A wearable seat carries each thigh in a dished plastic shell that slopes down toward the knee by up to 42°. This part keeps the wearer's clothes from sliding.

Distances run up the shell from the knee axis. The dish is a parabola across:

| Up the shell | Floor height | Depth | Half width |
|---|---|---|---|
| 133 | 36.2 | 7 | 49 |
| 170 | 34.7 | 15 | 53.5 |
| 195 | 36.0 | 17 | 53.5 |
| 235 | 33.6 | 14 | 48 |
| 274 mm | 24.6 | 5 | 32.5 |

- Two 5.2 mm holes on the centre line, at 177.5 and 227.5 mm, go through the shell's 3.6 mm wall. Nothing may stand out behind it.
- Load: 893 N, which on that slope pulls with 600 N toward the knee.
- Rain, mud and sun.
- 40,000 a year.

The pull runs down the slope, so the grip has to come from ribs that lie across it. I use ten, 12.6 mm apart and 1.4 mm high, on a 2 mm base. EPDM stands sun and rain, and compression moulding gives the dished underside and the ribs in one step.

The pad is 126 mm long and up to 84 mm wide, which keeps it inside the dish's edges. Its long sides are rounded down to the shell, so cloth has no step to lift there. Glue holds it: 600 N over roughly 9,000 mm² is only 0.07 MPa of shear. The underside leaves 0.1 mm for the glue.

Two pegs place the pad while the glue sets. They taper from 4.8 to 4.2 mm to find their holes, and stand 3 mm deep, short of the wall's far side. Both point the same way, so the pad presses straight on and leaves the mould freely.

The part in build123d (millimetres):

```python
"""Seat pad. Ribbed rubber in the dish, which keeps the wearer's clothes from sliding toward the knee."""

import math
from bisect import bisect
from build123d import *

DRAFT = 0.6
THIGH_LENGTH, SEAT_Z = 303, 195
THIGH_ROWS = [(13, 18.5, 29.9, 0, 29.2, 4.4), (45, 26, 29.9, 0, 29.2, 4.4), (79, 34, 27.2, 1, 26.5, 4), (104, 38, 25.2, 2, 24.5, 3.7),
              (114, 39, 27, 3, 24, 3.6), (123, 39.5, 43, 5, 23.5, 3.6), (133, 40.5, 53.5, 7, 23, 3.6), (150, 43.5, 56.5, 11, 23, 3.6),
              (170, 47.5, 58, 15, 23, 3.6), (SEAT_Z, 51, 58, 17, 23, 3.6), (214, 50, 56.5, 17, 23, 3.6), (235, 45.5, 52.5, 14, 22.5, 3.5),
              (254, 38, 46.5, 10, 22, 3.3), (274, 27, 37, 5, 21, 3), (291, 13.5, 27.5, 1, 19.5, 2.8), (THIGH_LENGTH, 0, 23, 0, 19, 2.8)]
SEAT_WALL, RIM_HALF, EDGE_HALF, BLEND_R, BEAM_DRAFT = 3.6, 3.3, 2.2, 7, 1
PAD_ROWS = [(140, 26), (146, 34), (162, 40), (SEAT_Z, 42), (235, 37), (255, 29), (266, 18)]     # z, half width
PAD_T, PAD_RIB, PAD_RIBS, GLUE = 2, 1.4, 10, 0.1
PEG_Z, PEG_D, PEG_LENGTH = (177.5, 227.5), 5, 3


def tan(degrees):
    return math.tan(math.radians(degrees))


def between(rows, z):
    """The row at z, on curves that pass through the given rows and never overshoot them."""
    def slope(k, i):
        rates = [(b[i] - a[i]) / (b[0] - a[0]) for a, b in zip(rows[max(k - 1, 0):], rows[max(k - 1, 0) + 1:k + 2])]
        return 2 * rates[0] * rates[-1] / (rates[0] + rates[-1]) if rates[0] * rates[-1] > 0 else 0

    k = min(max(bisect([row[0] for row in rows], z) - 1, 0), len(rows) - 2)
    step = rows[k + 1][0] - rows[k][0]
    t = (z - rows[k][0]) / step
    return [(1 + 2 * t) * (1 - t) ** 2 * rows[k][i] + t * (1 - t) ** 2 * step * slope(k, i)
            + t * t * (3 - 2 * t) * rows[k + 1][i] + t * t * (t - 1) * step * slope(k + 1, i) for i in range(1, len(rows[0]))]


def stations(start, end, count):
    return [start + (end - start) * k / (count - 1) for k in range(count)]


def symmetric(z, curves):
    """A section at height z from the Bezier curves of its +y half. The first and the last cross y = 0 and are given whole."""
    mirrored = [[(x, -y) for x, y in reversed(curve)] for curve in reversed(curves[1:-1])]
    points = [[Vector(x, y, z) for x, y in curve] for curve in curves + mirrored]
    return Face(Wire([Edge.make_bezier(*curve) if len(curve) > 2 else Edge.make_line(*curve) for curve in points]))


class SeatRow:
    """The thigh shell's sizes at one height."""

    def __init__(self, z):
        self.z = z
        self.rim, self.half, self.dish, self.beam, self.side_wall = between(THIGH_ROWS, z)
        stretch = math.hypot(1, between(THIGH_ROWS, z + 0.5)[0] - between(THIGH_ROWS, z - 0.5)[0])
        self.bead = (EDGE_HALF + (RIM_HALF - EDGE_HALF) * math.tanh((self.half - self.beam) / 18)) * math.sqrt(stretch)
        self.wall = SEAT_WALL * stretch
        self.edge = self.half - 4.5

    def face(self, y):
        return self.rim + self.bead - self.slope(self.edge) * 2 - self.dish * (1 - (y / self.edge) ** 2)

    def slope(self, y):
        return 2 * self.dish * y / self.edge ** 2

    def side(self, x):
        return self.beam - (self.rim - x) * tan(BEAM_DRAFT)

    def across(self, y, behind):
        """The seat's curve from -y to y, so far behind its face."""
        return [(self.face(y) - behind, -y), (2 * self.face(0) - self.face(y) - behind, 0), (self.face(y) - behind, y)]

    def outside(self, back):
        rim, bead, half, wing = self.rim, self.bead, self.half, self.half - self.beam
        lip, blend = half - RIM_HALF * math.tanh(wing / 9), BLEND_R * math.tanh(wing / 20)
        root = self.beam + blend
        under = min(self.face(root) - self.wall, rim - bead - 0.2)
        corner = under - self.slope(root) * blend - 0.2
        foot = corner - blend - 0.4
        return symmetric(self.z, [
            self.across(self.edge, 0),
            [(self.face(self.edge), self.edge), (self.face(self.edge) + 3 * self.slope(self.edge), self.edge + 3), (rim + 0.8 * bead, half - 0.1), (rim, half)],
            [(rim, half), (rim - 0.6 * bead, half - 0.06), (rim - bead, (2 * half + lip) / 3 - 0.06), (rim - bead, lip)],
            [(rim - bead, lip), (under + self.slope(root) * (lip - root) / 2, (lip + root) / 2), (under, root)],
            [(under, root), (corner, self.side(corner)), (foot, self.side(foot))],
            [(foot, self.side(foot)), (back, self.side(back))],
            [(back, self.side(back)), (back, -self.side(back))]])

    def inside(self, back):
        half = self.side(self.face(0)) - self.side_wall
        floor = self.across(half - 1.5, self.wall)
        x = floor[-1][0]
        wide = half + (x - back) * tan(DRAFT)
        return symmetric(self.z, [floor, [floor[-1], (x + 1.5 * self.slope(half), half), (x - 1.5, half)],
                                  [(x - 1.5, half), (back, wide)], [(back, wide), (back, -wide)]])


def peg_plane(z):
    return Plane((SeatRow(z).face(0), 0, z), (0, 1, 0), (1, 0, 0))


sections = []
for k, z in enumerate(stations(PAD_ROWS[0][0], PAD_ROWS[-1][0], 4 * PAD_RIBS + 1)):
    row, (half,) = SeatRow(z), between(PAD_ROWS, z)
    top, flat = GLUE + PAD_T + PAD_RIB * math.sin(k * math.pi / 4) ** 2, half - PAD_T
    edge = [(row.face(flat) + top, flat), (row.face(half) + top, half), (row.face(half) + GLUE, half)]
    sections.append(symmetric(z, [row.across(flat, -top), edge, row.across(half, -GLUE)[::-1]]))
with BuildPart() as pad:
    loft(sections)
    with Locations([peg_plane(z).offset(PAD_T / 2) for z in PEG_Z]):
        Cone(PEG_D / 2 - 0.4, PEG_D / 2, PEG_LENGTH + PAD_T / 2, align=(Align.CENTER, Align.CENTER, Align.MAX))

result = pad.part
```
